An underwater vehicle is hauled by a rope bridle that runs across the top of its foam float. One of these pieces stands on each side of the float and carries one end of the bridle. Heights are from the deck beams' top faces, and lengths from midway between the beams.

- Two plastic beams, centred at 112 mm fore and aft. Each offers two M4 screws from below, 12 mm apart lengthwise.
- The float's top is at 42 mm, and its side runs 0.2 mm inboard of this piece.
- The rope's eye turns on an upright M5 screw with a bush, 47 mm aft. The taut rope must pass over the float without meeting an edge.
- The bridle pulls with up to 700 N: 635 N inward and 295 N aft, about 3 mm above the seat of the bush.
- Fresh water; 24 a year.

A plain bar on edge does this: 256 x 42 x 10 mm aluminium, sawn from 50 x 10 flat bar, milled to 42 high, tapped in a jig and anodised. Its 42 mm height brings the top level with the float, so the rope runs straight across.

The inward 635 N acts 45 mm above the beams. Without support it would put about 2 kN on each aft screw and crush the plastic beam there. So the inner face is left flat and leans on the float after 0.2 mm.

The aft 295 N only tries to tip the bar lengthwise: 295 x 45 / 224 = 59 N up and down at the beams.

The M5 thread in the top edge is 13.5 mm deep and leaves 2.5 mm of metal on each side. Four M4 threads of the same depth in the bottom edge take the beam screws. The bar runs 10 mm past the outermost ones.

The part in build123d (millimetres):

```python
"""Tow rail. Takes the tether's pull to the beams, and leans on the float against the bridle's inward pull.

x runs forward from midway between the beams, y up from the bar's mid-height, 21 above the beams, and z through its thickness.
"""

import math
from typing import NamedTuple
from build123d import *

Y = Vector(0, 1, 0)
Z = Vector(0, 0, 1)
SIDES = PORT, STARBOARD = -1, 1
COARSE = {2: 0.4, 2.5: 0.45, 3: 0.5, 4: 0.7, 5: 0.8, 6: 1, 8: 1.25}
UPRIGHT_Y = 112
FLOAT_H = 48
FLOAT_REBATE = 6
TOW_RAIL_L = 256
TOW_RAIL_H = FLOAT_H - FLOAT_REBATE
TOW_RAIL_T = 10
TOW_RAIL_SCREWS = 12
TOW_PIN_Y = -47


class Drilling(NamedTuple):
    """One hole. With a pitch it is tapped; a blind one ends in the drill's point."""
    at: Vector
    along: Vector
    d: float
    depth: float
    pitch: float = 0
    blind: bool = False
    reamed: bool = False
    sink: float = 0

    @property
    def drill_d(self):
        return round((self.d - self.pitch) * 20) / 20

    @property
    def drill_depth(self):
        return self.depth + 2 * self.pitch * self.blind


def tapped(at, d, depth, along=-Z, pitch=None, **more):
    return Drilling(Vector(at), along, d, depth, pitch or COARSE[d], **more)


def spot(origin, z=Z, x=None):
    """The place whose z and x point these ways."""
    return Location(Plane(origin, x_dir=x, z_dir=z))


def half_section(points):
    """The face to revolve about z, from (radius, z) points."""
    return Face(Wire.make_polygon([(r, 0, z) for r, z in points]))


def drill(holes):
    """Cuts the holes from the part that is being built."""
    tools = []
    for h in holes:
        r, core = h.d / 2, h.drill_d / 2
        mouth = [(h.sink / 2, 0), (r, h.sink / 2 - r)] if h.sink else [(r, 0)]
        runout = [(core, h.depth), (core, h.drill_depth)] if h.pitch and h.blind else []
        tip = h.drill_depth + h.blind * core / math.tan(math.radians(59))
        tools.append(spot(h.at, h.along) * Solid.revolve(half_section([(0, 0), *mouth, (r, h.depth), *runout, (0, tip)]), 360, Axis.Z))
    add(tools, mode=Mode.SUBTRACT)


TOW_RAIL_HOLES = [tapped((TOW_PIN_Y, TOW_RAIL_H / 2, TOW_RAIL_T / 2), 5, 13.5, -Y, blind=True)]
TOW_RAIL_HOLES += [tapped((s * UPRIGHT_Y + t * TOW_RAIL_SCREWS / 2, -TOW_RAIL_H / 2, TOW_RAIL_T / 2), 4, 13.5, Y, blind=True)
                   for s in SIDES for t in SIDES]
length = TOW_RAIL_L
width = TOW_RAIL_H
thickness = TOW_RAIL_T
holes = TOW_RAIL_HOLES
corner = 0

with BuildPart() as part:
    with BuildSketch():
        RectangleRounded(length, width, corner) if corner else Rectangle(length, width)
    extrude(amount=thickness)
    drill(holes)

result = part.part
```
